When a cutter has worn in one place, the setter moves its slide along by a screw, 20 mm in diameter with 4 mm pitch. He needs to see how far he has gone, to 0.2 mm. Please design the dial for that screw.

Datum is the front face of the bracket that the screw turns in. The dial runs against this face and also takes the screw's pull, up to 500 N, in that direction. The plain 20 mm shank ends 22 mm in front of the datum; a square for the wrench follows and must stay free. The tool support stands 26 mm from the axis. Under the dial is the M8 screw of the bracket's foot; the top of its head lies 20 mm below the axis. Coolant and fine chips get everywhere here. One per machine, so 40 a year.

One turn is 4 mm, so 20 marks give 0.2 mm each. On a 38 mm rim they stand 6 mm apart, easy to read on a wet machine, and every fifth is longer. They start at the chamfer next to the bracket, to be read against a zero line in the bracket's top. The bracket as drawn has no such line, and without it the setter can't see his 0.2 mm, so the bracket's designer is asked to cut it straight above the axis: from the front face 6 mm back, 0.8 mm wide and 0.3 mm deep. The 19 mm radius leaves 7 mm to the tool support, but only 1 mm to the screw head below, so the rim can't be made larger.

The dial is 20 mm long, 2 mm less than the shank, so the wrench's square stays clear. A single M6 set screw at 12 mm, beyond the marks, fixes it to the screw and carries the 500 N.

It is turned from C45 bar with a 20 mm bore and 1 mm chamfers. The marks are cut 0.3 mm deep, so they outlast paint or print under coolant.

The model, in FreeCAD:

```python
"""Shift dial."""

import FreeCAD as App
import Part
from FreeCAD import Vector

X, Z = Vector(1, 0, 0), Vector(0, 0, 1)
TICK = (0.8, 0.3, 1.6)  # graduations: width, depth, and the long ones over the short
SHIFT_D = 20


def ticks(d, z, count, length, every):
    """Graduations round a rim from z along the axis; each so many is longer."""
    width, depth, longer = TICK
    marks = []
    for k in range(count):
        mark = Part.makeBox(1, width, length * (1 if k % every else longer), Vector(d / 2 - depth, -width / 2, z))
        marks.append(mark.rotated(Vector(0, 0, 0), Z, 360 * k / count))
    return marks


SHIFT_TICKS = (38, 0, 20, 4, 5)  # 0.2 of shift each

dial = Part.makeCylinder(SHIFT_TICKS[0] / 2, 20)
dial = dial.makeChamfer(1, [e for e in dial.Edges if isinstance(e.Curve, Part.Circle)])
dial = dial.cut(Part.makeCylinder(SHIFT_D / 2, 20))
dial = dial.cut(ticks(*SHIFT_TICKS))
dial = dial.cut(Part.makeCylinder(6 / 2, 20, Vector(0, 0, 12), X))

result = dial
Part.show(result)
```
